Behind a small rover's bottom deck a sprung tail hinges on a 5 mm pin. This part carries the pin and stops the tail when open. Datum: the pin's axis, at mid-width. Two a year.

- Deck lip: upright face 8.3 ahead, from 11.8 below to 0.2 above. M3 screws at ±12 across, 5 below.
- Spring round the pin: 10.1 mm outside diameter, 37.5 long. One leg points up for 10 mm and presses forward with up to 51 N.
- Tail: its knuckles start at ±22.8. Open, its root edge bears forward on a plane 5.1 ahead, 2 to 8 below. Its blade slopes 40° down, its upper face 5.05 from the axis, and folds upward.
- A circuit board above has an opening 47.6 mm wide.
- Rear plate: 2.7 behind, from 6.3 upward.
- Landing: 70 N on the pin.

Between the lip and the tail's stop plane there are 3.2 mm, so the base is a plate of that thickness. It also leaves the spring's coil just free. The tail's edge bears where the screws sit, so their heads are countersunk flush.

The plate runs from 10 below the pin to 10 above it, which backs the spring's leg over its whole length. Above the lip the plate stands free, so the two lugs rise with it as gussets; the leg lies right beside one of them.

The lugs are 3.2 mm thick and 38.4 apart, which takes the 37.5 mm spring. Over them the bracket is 44.8 wide, 0.4 clear of each knuckle. The pin's hole is 5.3 mm. Each lug ends in a 4.6 mm radius and a 40° underside, so the blade passes with 0.45 mm to spare.

Plate, gussets and hinge are one nylon powder print: light, and free of tooling for two a year.

The model, in CadQuery:

```python
"""Tail bracket. Drawn about the pin's axis; the spring lies between its lugs, with one leg on its face"""

import math
import cadquery as cq

M3_CLEAR = 3.4
SUNK_HEAD_D = 6.72
TAIL_ROOT_W = 54
TAIL_ANGLE = 40
KNUCKLE_X = 22.8
LUG_R = 4.6
LUG_X = 19.2
TAIL_PLAY = 0.4
PIN_D = 5
PIN_PLAY = 0.3
BRACKET_T, BRACKET_LOW, BRACKET_TOP, BRACKET_SCREW_X, BRACKET_SCREW_Z, HINGE_OUT = 3.2, -10, 10, 12, -5, 5.1  # from the pin's axis


def sloping(length, angle):
    """A step (y, z) rearward, so many degrees down."""
    return cq.Vector(length * math.cos(math.radians(angle)), -length * math.sin(math.radians(angle)))


def along_blade(down, below):
    """A point (y, z) beside the pin: so far down the blade, and so far under the pin's axis."""
    return sloping(down, TAIL_ANGLE) + sloping(below, TAIL_ANGLE + 90)


half, foot = KNUCKLE_X - TAIL_PLAY, along_blade(0, LUG_R)
profile = (
    cq.Sketch()
    .circle(LUG_R)
    .polygon([
        foot,
        sloping(LUG_R, -45),
        cq.Vector(-HINGE_OUT, BRACKET_TOP),
        cq.Vector(-HINGE_OUT, foot.y + (HINGE_OUT + foot.x) * math.tan(math.radians(TAIL_ANGLE))),
        foot,
    ])
    .clean()
)
plate = (
    cq.Workplane("XY")
    .box(2 * half, BRACKET_T, BRACKET_TOP - BRACKET_LOW, centered=(True, False, False))
    .translate((0, -HINGE_OUT - BRACKET_T, BRACKET_LOW))
)
pin_hole = cq.Workplane("YZ").circle((PIN_D + PIN_PLAY) / 2).extrude(half + 1, both=True)

result = (
    cq.Workplane("YZ")
    .placeSketch(profile)
    .extrude(half, both=True)
    .cut(cq.Workplane("XY").box(2 * LUG_X, TAIL_ROOT_W, TAIL_ROOT_W))
    .union(plate)
    .copyWorkplane(cq.Workplane("ZX", origin=(0, -HINGE_OUT, BRACKET_SCREW_Z)))
    .pushPoints([(0, -BRACKET_SCREW_X), (0, BRACKET_SCREW_X)])
    .cskHole(M3_CLEAR, SUNK_HEAD_D, 90, BRACKET_T)
    .cut(pin_hole)
)
```
